Rear cover for a robot's electronics bay. Heights are from the tray's underside, depths from the tower axis.

The deck above has a flat rear edge 380 mm wide at depth 385, facets to ±300 at depth 360, then straight sides forward to the side covers at 292. Its underside is at 158 mm and its lip hangs to 149. Posts at depth 336 offer M5 threads at 25 and 135 mm; their outer faces are at ±295.5.

The cover carries two 80 mm fans (M4 on 71.5 mm squares) at ±135, and a central switch plate of 160 by 116 mm with screws on 142 by 80. The switches reach 40 mm in, within 120 by 90 mm, and their inner ends lie no more than 38 mm below the plate's middle. A cross beam inside, its rear face at depth 354, is 33 mm high. The cover must come off with the deck in place; below it is 52 mm of free space. The bay holds 230 V, so the cover must be earthed through its posts, which are earthed themselves. Forty a year.

With the deck staying on, the cover can only leave downward and then back. It is 157 mm high, with its top edge tucked behind the deck's lip, and has no flanges. It drops 12 mm into the free space and pulls away.

That drop sets the height of the fittings. Fans and switch plate are centred at 88 mm, so the fans' lower edges are at 48 mm, and at 36 mm once dropped. They pass the 33 mm beam.

One strip of 2 mm aluminium 5052 follows the deck's outline with four bends, 2.5 mm inside it. The screws that hold it are all in the sides, in 6.6 mm holes for M5, because four bends add up their errors.

Each fan draws air in through eight slots of 56 by 4 mm. The 124 by 92 mm opening lets the switches through, while the plate covers its edge. Pressed-in M4 nuts hold the plate. Laser cutting makes every opening in one go, and powder coat finishes it. The coat is masked round the side holes on the inside, so that bare metal bears on the posts and earths the cover.

CAD program (build123d, mm):

```python
"""Rear cover. With the opening for the switch plate (the hatch) and a grille for each fan

z counts from the floor, 207 mm below the tray's underside; y is the depth from the tower axis.
"""

import math
from build123d import *

HALF_WIDTH, HALF_WAIST, HALF_FLAT = 300, 270, 190
FRONT, REAR, FACET = -460, 385, 25  # the rear end repeats the front's facets
WAIST_FRONT, WAIST_REAR, WAIST_STEP = -260, 280, 12
WAIST_MIDDLE = (WAIST_FRONT + WAIST_REAR) / 2
TRAY_Z = 207
DECK_TOP = 367
SKIN_T = 2
DECK_T = 2
DECK_Z = DECK_TOP - DECK_T
SEAM = 0.5
SKIN_OUT = DECK_T + SEAM  # the cover lies this far inside the deck's outline
COVER_H = DECK_Z - 1 - TRAY_Z
CLEAR = {3: 3.4, 4: 4.5, 5: 5.5, 6: 6.6, 8: 9}
CLINCH = {4: (5.4, 7.9, 2), 5: (6.4, 8.7, 2), 6: (8.7, 11, 4)}  # hole, body, height
WIDE_HOLE = 6.6  # for M5 where bends and welds add to the tolerance
OUTER_TIER_YS = (-385, 336)
COVER_POST_YS = {HALF_WAIST: (WAIST_MIDDLE - 160, WAIST_MIDDLE + 160), HALF_WIDTH: OUTER_TIER_YS}
COVER_SCREW_ZS = (232, 342)
RECESS_W, RECESS = 118, 8  # a step in the front end, not used in this part
PANEL_Z = 295  # fans and switches clear the tray beam as their cover drops to come off
HATCH_OPENING = (124, 92)
HATCH_HOLES = (142, 80)
FAN_HOLES = 71.5
FAN_X = 135
VENT_W = 4
VENT_PITCH = 8
VENT_L = 56
FAN_VENTS = 8
TOWER_D = 360
SIDES = (1, -1)


def corners(length, width):
    return [(sx * length / 2, sy * width / 2) for sx in SIDES for sy in SIDES]


def shifted(points, by, closed=False):
    """The line through points, moved to its left."""
    spots = [Vector(*p[:2]) for p in points]
    lefts = [Vector(0, 0, 1).cross(b - a).normalized() for a, b in zip(spots, spots[1:] + spots[:closed])]
    pairs = zip(lefts[-1:] + lefts, lefts) if closed else zip(lefts[:1] + lefts, lefts + lefts[-1:])
    return [tuple(p + (m + n) * (by / (1 + m.dot(n))))[:2] for p, (m, n) in zip(spots, pairs)]


def turn_at(a, b, c):
    """By how many degrees the way a, b, c turns left at b."""
    heading = lambda p, q: math.degrees(math.atan2(q[1] - p[1], q[0] - p[0]))
    return (heading(b, c) - heading(a, b) + 180) % 360 - 180


def outline(points):
    """A sketch through (x, y) or (x, y, corner radius), facing +z."""
    area = sum(a[0] * b[1] - b[0] * a[1] for a, b in zip(points, points[1:] + points[:1]))
    with BuildSketch() as sketch:
        Polygon(*[tuple(p[:2]) for p in (points if area > 0 else points[::-1])], align=None)
        for x, y, radius in (p for p in points if len(p) > 2):
            fillet(sketch.vertices().sort_by_distance((x, y, 0))[0], radius)
    return sketch.sketch


def bent(points, thickness):
    """The section of a sheet that lies left of points; a third number is an inside radius other than the thickness."""
    right, left = [p[:2] for p in points], shifted(points, thickness)
    for k in range(1, len(points) - 1):
        inside = points[k][2] if len(points[k]) > 2 else thickness
        leftward = turn_at(*points[k - 1:k + 2]) > 0
        right[k], left[k] = (*right[k], inside + thickness * leftward), (*left[k], inside + thickness * (not leftward))
    return outline(right + left[::-1])


def plan(inset=0, corner=0, recess=False):
    """The base from above, anticlockwise from the +x end of the flat front."""
    right = [(HALF_FLAT, FRONT), (HALF_WIDTH, FRONT + FACET), (HALF_WIDTH, WAIST_FRONT - WAIST_STEP), (HALF_WAIST, WAIST_FRONT),
             (HALF_WAIST, WAIST_REAR), (HALF_WIDTH, WAIST_REAR + WAIST_STEP), (HALF_WIDTH, REAR - FACET), (HALF_FLAT, REAR)]
    flank = [(RECESS_W / 2, FRONT + RECESS), (RECESS_W / 2 + RECESS, FRONT)] if recess else []
    points = shifted(right + [(-x, y) for x, y in (flank + right)[::-1]] + flank, inset, closed=True)
    return [(*p, corner) if corner and k in (1, 6, 9, 14) else p for k, p in enumerate(points)]


def through(spots, diameter, plane=Plane.XY):
    """Holes square to plane, through the whole piece."""
    with BuildSketch(plane) as holes:
        with Locations(*spots):
            Circle(diameter / 2)
    extrude(holes.sketch, amount=2 * TOWER_D, both=True, mode=Mode.SUBTRACT)


FAN_SPOTS = [(s * FAN_X + u, PANEL_Z + v) for s in SIDES for u, v in corners(FAN_HOLES, FAN_HOLES)]
HATCH_SPOTS = [(u, PANEL_Z + v) for u, v in corners(*HATCH_HOLES)]


def end_panel(end, z, height, corner, post_ys, screw_zs, recess=False):
    """The faceted front (end -1) or rear (end 1) of a tier, screwed on at its sides."""
    points = plan(SKIN_OUT, corner, recess)
    first, *between, last = points[5:11] if end > 0 else points[13:] + points[:3]
    first, last = [(x, y + end * (SKIN_T + SEAM)) for x, y in (first, last)]
    with BuildPart() as panel:
        extrude(Plane.XY.offset(z) * bent([first, *between, last], SKIN_T), amount=height)
        through([(post_ys[HALF_WIDTH][end > 0], z) for z in screw_zs], WIDE_HOLE, Plane.YZ)
    return panel.part


with BuildPart() as cover:
    add(end_panel(1, TRAY_Z, COVER_H, SKIN_T, COVER_POST_YS, COVER_SCREW_ZS))
    with BuildSketch(Plane.XZ.offset(-REAR)):
        with Locations((0, PANEL_Z)):
            RectangleRounded(*HATCH_OPENING, 6)
        with Locations(*[(s * FAN_X, PANEL_Z) for s in SIDES]), GridLocations(VENT_PITCH, 0, FAN_VENTS, 1):
            SlotOverall(VENT_L, VENT_W, rotation=90)
    extrude(amount=10, mode=Mode.SUBTRACT)
    through(FAN_SPOTS, CLEAR[4], Plane.XZ)
    through(HATCH_SPOTS, CLINCH[4][0], Plane.XZ)

result = cover.part
```
